Inside a carton-opening frame a sheet paddle swings through 38 degrees to press a flap outward, and this shaft carries it. Count from the inner face of the frame's bar at the driven end. Plain plastic bearing blocks, bored to suit the shaft with 0.2 mm of play, have their faces at 3.7 and 668.3 mm and blind seats 20 mm deep. A crank or lever is clamped on by one flat-ended M5 set screw between 4 and 12 mm, which lets the paddle be set to the carton. The paddle is welded on along 400 mm, centred at 420 mm, and reaches out 130 mm. An air cylinder works the first shaft's 62 mm crank with at most 147 N; a tie bar at 15 mm passes the torque to the second's 22 mm lever. One jammed paddle may resist all of it. With two in a machine, 80 are needed a year, and card dust and spilt liquid reach them.

The torque is 147 N x 0.062 m = 9.1 N m, which puts 70 N at the paddle's tip. The longest free length lies at the driven end, 216 mm from bearing to paddle. The bearing there takes about 26 N, so the shaft bends with 5.7 N m at the paddle's edge.

On a 12 mm bar that is 33 MPa in bending and 27 MPa in twist, about 57 MPa together. On the second shaft the tie bar's 414 N can add 3.2 N m there, which makes 70 MPa. Stainless 304 yields above 200 MPa, resists spills, and welds to a paddle of the same steel.

The seats' floors lie 704.6 mm apart. I cut the bar to 704 mm, so the blind seats hold it endways with 0.6 mm of play, and it needs no collars or grooves.

Bright bar is round and smooth enough to run in plastic as it comes. Before assembly it needs only a saw cut at each end, but a plain round bar would leave the crank or lever too weakly held. Tightened with 4 N m, the M5 screw presses with about 4 kN. At a friction of 0.15 under its end and on the bore's far wall it holds 2 x 0.15 x 4000 N x 0.006 m = 7.2 N m on the round bar, 1.9 N m short of a jammed paddle's 9.1 N m. So the shaft has a flat 1 mm deep from 4 to 12 mm, square to the screw. Cut beforehand, it would fix the paddle's angle, so it is filed at assembly, where the screw has marked the bar once the paddle is set to the carton. The screw's end, 3.5 mm across, then adds 4000 N x 0.00175 m = 7 N m to a friction of 0.15 x 4000 N x (0.005 + 0.006) m = 6.6 N m, which makes 13.6 N m in all, 4.5 N m more than a jammed paddle's torque.

The part in CadQuery (millimetres):

```python
"""Side paddle shaft."""

import cadquery as cq

THIN_PLATE = 8
HEAD_X = -125
ROD_D = 12
FLAP_X = 320
FLAP_TUBE = 25
FLAP_OPEN = (252, 215)  # from the carton's middle to the left bar, and to the long ones
FLAP_BAR_X = (HEAD_X - FLAP_OPEN[0] - FLAP_TUBE, FLAP_X)
PADDLE_SEAT = 20
PADDLE_PLAY = 0.3
CRANK_FACE = 12
FLAT_DEPTH = 1  # under the set screw of the crank or lever

BEARING_FACE = CRANK_FACE - THIN_PLATE - PADDLE_PLAY  # inward from the frame's bar
between = FLAP_X - FLAP_BAR_X[0] - 2 * FLAP_TUBE

past = PADDLE_SEAT - BEARING_FACE - PADDLE_PLAY
shaft = cq.Workplane("XY", origin=(0, 0, -past)).circle(ROD_D / 2).extrude(between + 2 * past)

# filed at assembly, where the screw has marked the bar once the paddle is set
flat = cq.Workplane("XY", origin=(0, ROD_D / 2 - FLAT_DEPTH, CRANK_FACE - THIN_PLATE)).box(
    ROD_D, ROD_D, THIN_PLATE, centered=(True, False, False)
)

result = shaft.cut(flat)
```
